A folding hand crank raises the column of an instrument stand. This hub joins the crank's arm to the drive shaft. Positions run outward along the shaft from the face of its bearing bush.

The shaft is 8 mm across and ends at 10 mm, with a 3 mm cross hole at 5.5 mm. The arm's root is 8 mm wide and 8 mm thick, and its end is rounded to 4 mm about the pivot. It pivots on a 3 mm cross pin at 17.5 mm, parallel to that hole.

- In work the arm leans outward at 45° to the shaft. To stow, it flips over to the opposite side and lies square to the shaft.
- The hub must support the arm in both positions.
- It must not rub on the bush.
- Torque: 1.4 N m.
- Hands touch it in use.
- 200 a year.

The hub is a short turned cylinder of 6061-T6, 24 mm across and 21.8 mm long, with two milled cuts. It starts 0.2 mm from the bush, so it turns free.

The shaft enters an 8 mm bore that runs right through into the fork, and is held by a cross pin. The slanted cut of the fork dips to 10.64 mm, so a blind bore that ended at 10.5 mm, just past the shaft, would leave a skin of 0.14 mm that tears in milling. The pin holds the shaft without a bottom, and the arm rests on the floors outside the bore. At 1.4 N m the pin carries 1,400 / 8 = 175 N at each side of the shaft, or 25 MPa in shear on its 7.1 mm² section.

A fork 8.4 mm wide takes the arm's root with 0.4 mm of play. The fork has two floors, each 4 mm from the pivot, half the arm's thickness. One leans at 45° and carries the arm at work; the other is square to the shaft and carries it when stowed. The arm rests on metal in both places. There is no catch, so when the crank points up at work, the hand must keep the arm on its floor. The cheeks are 7.8 mm thick at their widest and hold the hinge pin by a press fit. The front edge has a 3 mm radius for the hand.

CAD program (build123d, mm):

```python
"""Crank hub. The fork has two floors: at work the arm lies on the slanted one, and flipped over to stow on the square one.

Z runs outward along the shaft; the face of the bearing bush is at z = 54.5.
"""

from build123d import *

CROSS_PIN = 3
LEAD_IN = 0.5
PIN_PRESS = 0.02
CRANK_HUB_D = 24
CRANK_HUB_SPAN = (54.7, 76.5)
CRANK_PIN_AT = 60
CRANK_HINGE = 72
CRANK_LEAN = 45
CRANK_T = 8
CRANK_W = (8, 16)
FORK_PLAY = 0.4
FORK_PAST = 1.5
UP, DOWN = (0, 0, 1), (0, 0, -1)


def outline(points, mode=Mode.ADD):
    area = sum(a[0] * b[1] - a[1] * b[0] for a, b in zip(points, points[1:] + points[:1]))
    Polygon(*(points if area > 0 else points[::-1]), align=None, mode=mode)


def half_section(points):
    """A lathe section from (diameter, z) corners; a third number chamfers the corner, a fourth rounds it."""
    with BuildSketch(Plane.XZ) as section:
        outline([(p[0] / 2, p[1]) for p in points])
        for d, z, *edge in points:
            if edge:
                corner = section.vertices().sort_by_distance((d / 2, z, 0))[0]
                if len(edge) > 1:
                    fillet(corner, edge[1])
                else:
                    chamfer(corner, edge[0])
    return section.sketch


def cut_holes(profile, mouths, out=UP):
    """Cuts a hole of (diameter, depth) corners at each mouth; out points away from the metal."""
    corners = [(0, 0, -profile[0][1]), *[(d / 2, 0, -z) for d, z in profile]] + [(0, 0, -profile[-1][1])] * (profile[-1][0] > 0)
    tool = Solid.revolve(Face(Wire.make_polygon(corners)), 360, Axis.Z)
    add([tool.moved(Location(Plane(mouth, z_dir=out))) for mouth in mouths], mode=Mode.SUBTRACT)


def plain(d, depth, above=0):
    return [(d, -above), (d, depth)]


SHAFT_D = 8
FORK_W = CRANK_W[0] + FORK_PLAY
FORK_FLOORS = [Pos(0, 0, CRANK_HINGE) * Rot(lean, 0, turn) * Pos(0, 0, -CRANK_T / 2) for lean, turn in ((-CRANK_LEAN, 0), (0, 180))]

back, front = CRANK_HUB_SPAN
with BuildPart() as hub:
    revolve(half_section([(0, back), (CRANK_HUB_D, back, LEAD_IN), (CRANK_HUB_D, front, 0, 3), (0, front)]), Axis.Z)
    cut_holes(plain(SHAFT_D, CRANK_HINGE - back), [(0, 0, back)], DOWN)  # through into the fork: a bottom would be a mere skin under the slanted cut
    for floor in FORK_FLOORS:
        with BuildSketch(Plane(floor)):
            SlotCenterPoint((0, -CRANK_HUB_D), (0, FORK_PAST), FORK_W)
        extrude(amount=CRANK_HUB_D, mode=Mode.SUBTRACT)
    cut_holes(plain(CROSS_PIN - PIN_PRESS, 2 * CRANK_HUB_D), [(CRANK_HUB_D, 0, z) for z in (CRANK_PIN_AT, CRANK_HINGE)], (1, 0, 0))

result = hub.part
```
